Needed: the swivel pin of a lift stop, 60 a year.

Along the pin, measured from the middle of the swivelling block:
- The block fills -12.5 to 12.5 mm.
- A fork plate lies at -21 to -13 mm, another at 13 to 25 mm.
- All three have 32 mm holes.

An M16 threaded rod runs through the block's middle, square to the pin, and slides as the arm rises. It has to pass through the pin as well. The force acts along the rod and reaches 54 kN when the stop catches the arm. The pin turns slowly through small angles, indoors, in dust. It must not wander out of the fork.

The rod's passage settles the design. A 17.5 mm cross hole takes the middle out of a 32 mm pin, just where it bends most. The plates carry 28.5 and 25.5 kN. With the block's force spread over its width, the middle sees about 28.5 x 17 - 27 x 6.25 = 316 N m. Only some 770 mm3 of section modulus is left beside the hole, so the stress is about 410 MPa. S355 would yield. Quenched and tempered 42CrMo4 has about 750 MPa at this size.

The pin is turned to 31.92 mm, which gives 0.08 mm of play in the holes. It is 46 mm long, flush with both fork plates. It needs no head or clip, because the rod through its middle keeps it in. Chamfers of 0.5 mm help it into the holes.

CAD program (CadQuery, mm):

```python
"""Limiter pin. The threaded rod passes through it and keeps it in."""

import cadquery as cq

CLEAR = {4: 4.5, 5: 5.5, 6: 6.6, 8: 9, 10: 11, 12: 13.5, 16: 17.5, 20: 20.5, 22: 22.5}
TURRET_W = 280
CHEEK_LIP = 34
LIMITER_Y = 127
LIMITER_PIN_D = 32
LIMITER_PLATE_T = 12

d, inner, outer = LIMITER_PIN_D - 0.08, TURRET_W / 2 - CHEEK_LIP - LIMITER_Y, TURRET_W / 2 + LIMITER_PLATE_T - LIMITER_Y
piece = (
    cq.Workplane("XY", origin=(0, 0, inner))
    .circle(d / 2)
    .extrude(outer - inner)
    .faces("|Z")
    .edges()
    .chamfer(0.5)
)
rod_hole = cq.Workplane("XZ").circle(CLEAR[16] / 2).extrude(d, both=True)

result = piece.cut(rod_hole)
```
